To calm a belt tensioner, something must rub on the end of its arm's aluminium boss (22 to 26.8 mm across) while the arm swings 61.5°, dry and at up to 120 °C. Measured from that end, a fixed plate lies at 4.4 mm, with a 3 mm hole through its 1.8 mm sheet, 13.3 mm from the axis at -67°, and a wave washer under the plate, 20.5 × 25 mm and 1.8 mm high, supplies 42 N. A 19.96 mm shaft passes through, and the last turn of a coil spring, 2.6 mm wire centred 3 mm up and closing to 28.7 mm inside, leans inward with up to 105 N and mustn't touch the washer; 300,000 are needed a year.

The ring should slide on the boss only, so it must not turn with the arm, and neither should the washer. I mould it in heat-stabilised PA6-GF30, which stands the heat and rubs dry on aluminium.

The web is 2.6 mm thick: the 4.4 mm of room less the washer's 1.8 mm. Its 20.2 mm bore centres it on the shaft. A rim about 1 mm thick rises around the washer with 0.15 mm of play, and ends 0.6 mm short of the plate so that only the washer presses. The rim is 27.6 mm outside, which leaves the closed coil 0.5 mm all round until it leans. The rim then carries it and shields the washer.

One piece of the rim, 2.7 mm wide, stands on as a peg and enters the plate's hole by 1 mm. It holds the ring against 42 × 0.3 × 12.2 = 154 Nmm of friction, about 12 N at the peg. The walls have 1° of draft.

The model, in FreeCAD:

```python
"""Friction ring. It rubs on the arm's boss and rides on the shaft. Its rim carries the spring's last turn and keeps it off the wave washer."""

from math import cos, radians, sin, tan
import FreeCAD as App
import Part
from FreeCAD import Vector

friction_t = 2.6
friction_d = (20.2, 27.6)
wave_d, wave_h = (20.5, 25), 1.8  # the wave washer that loads the ring, at its fitted height
guard_h, guard_play, peg_d, peg_in, ring_draft = 1.2, 0.3, 2.7, 1, 1  # the friction ring's rim and key
key_r = 13.3
key_a = -67


def polar(r, a):
    """The point r along the ray at a degrees."""
    return Vector(r * cos(radians(a)), r * sin(radians(a)), 0)


(bore, outside), pocket = (d / 2 for d in friction_d), (wave_d[1] + guard_play) / 2
high, slope = friction_t + wave_h + peg_in, tan(radians(ring_draft))
profile = [(bore, 0), (outside, 0), (outside - high * slope, high), (pocket + (high - friction_t) * slope, high),
           (pocket, friction_t), (bore + friction_t * slope, friction_t)]
outline = Part.makePolygon([Vector(x, 0, z) for x, z in profile + profile[:1]])
friction = Part.Face(outline).revolve(Vector(0, 0, 0), Vector(0, 0, 1), 360)

# One peg of the rim stands on into the hole of the plate, so that ring and wave washer can't turn
above_rim = Vector(0, 0, friction_t + guard_h)
peg = Part.makeCylinder(peg_d / 2, high, above_rim + polar(key_r, key_a))
friction = friction.cut(Part.makeCylinder(outside, high, above_rim).cut(peg))

result = friction
Part.show(result)
```
